- Finger knob for a benchtop comparator. One moves the table across, the other focuses; both are the same part.
- Shafts: Ø6 with a flat 0.5 deep. They reach 15 (focus) and 16 (traverse) into the knob, and the flat starts 3 from its back.
- The traverse shaft is also driven by a motor, at 30 mm/s on a 2 mm lead: 900 turns a minute, with hands nearby.
- Torque: 200 N × 2 mm / (2π × 0.3) = 0.21 N m on the traverse, less on the focus.
- Room: at the lift's lowest point the focus shaft is 52 over the bench, and 25 must stay free for fingers. The table's edge passes 36 from the traverse shaft.
- Oily hands, all day. 400 a year.

At 900 turns a minute nothing on the rim may catch a finger or sleeve. So the knob is turned smooth, without knurl or crank, and its edges are rounded 0.8 and 1 mm. The M4 set screw sits 10.5 mm below the rim.

The diameter is 50 mm. Under the focus knob that leaves 52 − 25 = 27 mm; anything over Ø54 would break the finger limit. On the traverse, 0.21 N m takes 0.21 / 0.025 = 8.4 N at the rim, which fingers manage without a knurl.

Beside the table the knob alone misses the finger limit: the edge passes 36 − 25 = 11 mm from the rim, not 25, and the table's end can trap a finger that holds the knob. So the drive cover's designer is asked to make the cover's fixed wall, 2 mm from the table's edge, 30 mm longer at this end. Without that it stops 4 mm short of the knob's back; with it, it ends 30 − 4 − 20 = 6 mm past the knob's face. With a 1.5 mm sheet that leaves 11 − 2 − 1.5 = 7.5 mm beside the rim, too narrow for a finger to reach round. The traverse knob must not be fitted until the cover has this longer wall.

At 20 mm long, the knob covers the ends of both shafts. The set screw stands 8 mm from the back, where it meets the flat on either one. The reamed Ø6 bore runs right through to a shallow recess, Ø47 × 1 mm, where a glued cap hides it.

Aluminium 6061-T6 keeps the spinning mass low, and black anodising stands up to oily hands.

CAD program (FreeCAD, mm):

```python
"""Hand knob."""

import FreeCAD as App
import Part
from FreeCAD import Vector

X = Vector(1, 0, 0)

CLEAR = {3: 3.4, 4: 4.5, 5: 5.5, 6: 6.6, 8: 9, 10: 11}
KNOB_D, KNOB_H, KNOB_BORE = 50, 20, 6


def knob_screw(height):
    return Vector(14.5, 0, height - 12)


height = KNOB_H

inside, rim = KNOB_BORE / 2, KNOB_D / 2

part = Part.makeCylinder(rim, height)
part = part.makeFillet(1, [e for e in part.Edges if abs(e.CenterOfMass.z) < 0.01])
part = part.makeFillet(0.8, [e for e in part.Edges if abs(e.CenterOfMass.z - height) < 0.01])

part = part.cut(Part.makeCylinder(rim - 1.5, 2, Vector(0, 0, height - 1)))
part = part.cut(Part.makeCylinder(inside, height + 2, Vector(0, 0, -1)))

screw = knob_screw(height)
part = part.cut(Part.makeCylinder(4 / 2, 14.5, screw - X * 14.5, X))
part = part.cut(Part.makeCylinder(CLEAR[4] / 2, rim, screw, X))

result = part
Part.show(result)
```
